A strap of 5052 aluminium, 6 mm thick, holds a canister under a drone and swings down on this hinge piece at its end when it is let go. The hinge sits in a notch 46 mm wide in a leg 6 mm thick; its axis runs across the notch at mid-thickness, on two fixed 3 mm pins that stand 14 mm into the notch from either side, and the strap's upper face passes 11.3 mm below the axis, rising outward at 23°. The falling canister passes 2.5 mm from the leg's inner face, so nothing may stand out there, shut or swung through 146°. Up to 490 N hangs on the hinge in a hard landing, outdoors in rain and agent, and 400 are needed each year.

The leg's thickness sets the form. A bar 6 mm thick with fully rounded edges, 14 mm high, lies flush in the notch. The hinge axis is the centre of its upper rounding, so that edge turns on the spot and never stands out toward the canister. A rolled eye of 6 mm strap would be far thicker than the leg.

The bar's lower rounding, which ends 11 mm below the axis, stands on the strap's sloping upper face and is welded there. 6061 welds well to 5052.

It is cut 45 mm long, which leaves 0.5 mm at each end of the notch. The holes are 3.2 mm, a free fit on the pins, and are drilled from both ends in a jig so they share an axis. At 15.5 mm deep they take the 13.5 mm of pin without bottoming. Around them 1.4 mm of wall remains; each pin presses with 245 N over 3 × 13.5 mm, about 6 MPa.

CAD program (CadQuery, mm):

```python
"""Strap knuckle. The hinge's axis is x."""

import cadquery as cq

BAND_T = 6
NOTCH_W = 46
KNUCKLE_L, KNUCKLE_H = NOTCH_W - 1, 14  # a length of round-edged bar as thick as the band, TIG-welded upright on the strap's end
STRAP_PIN_HOLE = (3.2, 15.5)


def drilled(end, diameter, depth):
    """The room of a blind hole with the drill's point, to be subtracted."""
    return (
        cq.Workplane("XY")
        .polyline([
            (end, 0),
            (end, diameter / 2),
            (end - depth, diameter / 2),
            (end - depth - 0.18 * diameter, 0),
        ])
        .close()
        .revolve(360, (0, 0, 0), (1, 0, 0))
    )


knuckle = (
    cq.Workplane("YZ")
    .center(0, (BAND_T - KNUCKLE_H) / 2)
    .slot2D(KNUCKLE_H, BAND_T, 90)
    .extrude(KNUCKLE_L / 2, both=True)
)
pin_hole = drilled(KNUCKLE_L / 2, *STRAP_PIN_HOLE)
knuckle = knuckle.cut(pin_hole).cut(pin_hole.mirror("YZ"))

result = knuckle
```
